Loose cables run close to the height-setting gears of a robot mower, and this part keeps the two apart. Measured from the lawn under the drive axle (x forward, z up), a ring gear turns about x 92 and its pinion about x -16, with tip radii of 74 and 38 mm, both from z 129 to 137. From the ring a round wall of 59 mm radius rises to z 184.5, and from the pinion a shaft of 18 mm diameter goes up. Four posts end at z 137.4 with 2.3 mm holes, at (51, ±72) and (139, ±68). The ring must not climb off its seat when the mower is turned over. Two 5 mm cables come in from the rear and must cross the rising wall at z 203, 20 mm either side of the middle and heading for the ring's axis, and follow a motor through 40 mm of height. The ceiling is at z 224. Dry inside; 20,000 a year.

A flat plate over both gears does most of the job. It is 2.5 mm thick and sits on the four posts, 0.4 mm above the teeth, so the ring turns freely but can't lift off. Holes of 121 and 20 mm let the rising wall and the shaft through.

From the plate a rim hangs down to z 130, 1.5 mm outside the tooth tips, so a cable can't be drawn in from the side.

The cables need holding well above the plate, so two masts stand 69 mm from the ring's axis, on the strip between the large hole and the rim. Each ends in a notch for a 5 mm cable, 4.6 mm wide inside and narrowed at its mouth to 4.2 mm. A mouth of 4.9 mm wouldn't surely hold the cable: its overlap of 0.1 mm is less than the usual spread of a cable's diameter, about 0.2 mm either way, and a thin one would drop out when the mower is turned over. The narrower mouth still overlaps a cable of 4.8 mm by 0.6 mm. Its lips overhang the notch by only 0.2 mm a side, so that they can spring out of the mould. A cross rib up to z 195 stiffens the mast against the cable's pull.

PP-GF30 is stiff enough for masts 68 mm tall, and moulding makes plate, rim and clips in one piece without extra brackets.

The model, in CadQuery:

```python
"""Gear cover. Shuts the teeth off from the loose cables and holds the ring gear down; two masts carry the motor's cables over the ring's rising wall."""

import math
import cadquery as cq


def both(places):
    """The places on the left side, and their mirror images."""
    return [(x, side * y) for x, y in places for side in SIDES]


def polar(r, angle, x=0.0, y=0.0):
    return x + r * math.cos(math.radians(angle)), y + r * math.sin(math.radians(angle))


DRAFT = math.tan(math.radians(1))
LEAN = math.tan(math.radians(0.6))  # draft of bosses, ribs and pockets
SIDES = (-1, 1)
UP = cq.Vector(0, 0, 1)
SMALL_CLEAR = 3.3
SMALL_COVE = 1.2
BLADE_X = 92
RAMP_R = 55.3
RAMP_WALL = 3.6
MODULE = 2
RING_TEETH = 72
PINION_TEETH = 36
GEAR_LOW = 129
GEAR_TOP = 137
KNOB_X = BLADE_X - MODULE * (RING_TEETH + PINION_TEETH) / 2
GUARD_Z, GUARD_T, GUARD_GAP, GUARD_SCREWS = GEAR_TOP + 0.4, 2.5, 1.5, both([(51, 72), (139, 68)])
MAST_R, MAST_ANGLE, MAST_Z, BLADE_CABLE = 69, 160, 203, 5


def post(x, y, root, tip, d, lean=LEAN):
    """A boss or core pin along z: d across at its tip, and wider toward its root."""
    way, length = math.copysign(1, root - tip), abs(root - tip)
    cone = cq.Solid.makeCone(d / 2, d / 2 + lean * length, length, cq.Vector(x, y, tip), cq.Vector(0, 0, way))
    return cq.Workplane(obj=cone)


def rib(a, b, root, tip, t, lean=LEAN):
    """A drafted rib from a to b in plan, t thick at its tip."""
    a, b = cq.Vector(*a), cq.Vector(*b)
    along = (b - a).normalized()
    across = UP.cross(along)
    spread = lean * abs(root - tip)

    def end(at, way):
        foot = at + along * (way * spread) + UP * root
        top = at + UP * tip
        wide, thin = across * (t / 2 + spread), across * (t / 2)
        return cq.Wire.makePolygon([foot - wide, foot + wide, top + thin, top - thin], close=True)

    return cq.Workplane(obj=cq.Solid.makeLoft([end(a, -1), end(b, 1)], True))


def cable_clip(x, y, z, heading, root, d, count=1):
    """A rib from the height root, into whose notch so many cables snap side by side at z; it squeezes them by 0.4, and its lips overhang by 0.2."""
    w, r = count * d / 2 - 0.2, d / 2 + 0.1
    half = [(w - 0.05, -r), (w, 0.4 * r), (w - 0.2, r + 0.2), (w + 0.8, r + 4)]
    plane = cq.Plane(origin=(x, y, z), xDir=(*polar(1, heading + 90), 0), normal=(*polar(1, heading), 0))
    notch = cq.Workplane(plane).polyline(half + [(-u, v) for u, v in reversed(half)]).close().extrude(3, both=True)
    return rib(polar(w + 3, heading + 90, x, y), polar(w + 3, heading - 90, x, y), root, z + r + 2, 2).cut(notch)


gears = [(x, MODULE * (teeth / 2 + 1) + GUARD_GAP) for x, teeth in ((BLADE_X, RING_TEETH), (KNOB_X, PINION_TEETH))]
high, low = GUARD_Z + GUARD_T, GEAR_LOW + 1

cover = cq.Workplane("XY")
for x, r in gears:
    cover = cover.union(post(x, 0, GUARD_Z, high, 2 * r + 4.4, DRAFT))
for x, y in GUARD_SCREWS:
    cover = cover.union(post(x, y, GUARD_Z, high, 14, DRAFT))
for x, r in gears:
    cover = cover.union(post(x, 0, GUARD_Z, low, 2 * r + 3.8))
for x, r in gears:
    cover = cover.cut(post(x, 0, low - 1, GUARD_Z, 2 * r).edges(">Z").fillet(SMALL_COVE))

for a in (MAST_ANGLE, -MAST_ANGLE):
    cover = cover.union(cable_clip(*polar(MAST_R, a, BLADE_X), MAST_Z, a, high - 1, BLADE_CABLE))
    cover = cover.union(rib(*(polar(MAST_R + by, a, BLADE_X) for by in (-5, 5)), high - 1, MAST_Z - 8, 1.6))

bores = (
    cq.Workplane("XY", origin=(0, 0, low))
    .moveTo(BLADE_X, 0).circle(RAMP_R + RAMP_WALL + 1.6)
    .moveTo(KNOB_X, 0).circle(10)
    .pushPoints(GUARD_SCREWS).circle(SMALL_CLEAR / 2)
    .extrude(high + 1 - low)
)

result = cover.cut(bores)
```
